We need the closed end of a screw cap for a horizontal motor housing. The cap comes off when a motor is changed.

Your part is welded to a threaded ring with a flat end face 170 mm across; the ring's short spigot is turned to suit your bore. From that face, the motor's encoder reaches 29 mm into the cap. The encoder is 76 mm in diameter with a 4 mm chamfer, and its axis lies 15 mm off the cap's. Keep at least 3 mm clear of it while the cap turns.

Fitters tighten the cap with a strap, so the outside needs no grip. It faces hot high-pressure jets and foam, and water must not stand on it. Quantity: 240 a year.

A plain dome turns freely round the off-centre encoder and sheds water in any position. I spin it from 2 mm sheet of 316 stainless steel, in one piece without a seam, and polish it after welding.

The outside is 170 mm across, flush with the ring. A crown of 130 mm radius and a 20 mm knuckle make it 45 mm deep. The last few millimetres at the rim are straight, so the dome meets the ring squarely and slides over its spigot.

The tightest place is the encoder's chamfered corner. Its end face reaches 49 mm from the cap's axis, where the inner skin is 33 mm from the ring's face. Against the encoder's 29 mm that leaves about 4 mm.

The part in build123d (millimetres):

```python
"""Cap dome. z = 0 is the outside of the crown's middle; the rim meets the ring's face at z = 45."""

import math
from build123d import *

POD_R = 85
CAP_CROWN, CAP_KNUCKLE, CAP_H, CAP_T = 130, 20, 45, 2


def dish(radius, crown, knuckle, height, inset, flat=0, hole=0):
    """The line of a vessel head from its middle to its rim, inset from the outer skin."""
    centre = Vector(radius - knuckle, crown - math.sqrt((crown - knuckle) ** 2 - (radius - knuckle) ** 2))
    blend = centre + (centre - Vector(0, crown)).normalized() * (knuckle - inset)
    floor = crown - math.sqrt(crown ** 2 - flat ** 2) + inset
    start = (math.sqrt((crown - inset) ** 2 - (crown - floor) ** 2), floor)
    with BuildLine() as line:
        if flat:
            Line((hole / 2, floor), start)
        RadiusArc(start, blend, inset - crown)
        RadiusArc(blend, (radius - inset, centre.Y), inset - knuckle)
        Line((radius - inset, centre.Y), (radius - inset, height))
    return line.wire()


def shell(line, thickness):
    """The section between a spun piece's outer skin and its mandrel."""
    outer, inner = line(0), line(thickness)
    with BuildSketch() as sketch:
        with BuildLine():
            add([outer, inner])
            Line(outer @ 0, inner @ 0)
            Line(outer @ 1, inner @ 1)
        make_face()
    return Plane.XZ * sketch.sketch


def cap_line(inset):
    return dish(POD_R, CAP_CROWN, CAP_KNUCKLE, CAP_H, inset)


sketch = shell(cap_line, CAP_T)

with BuildPart() as piece:
    revolve(sketch, Axis.Z)

result = piece.part
```
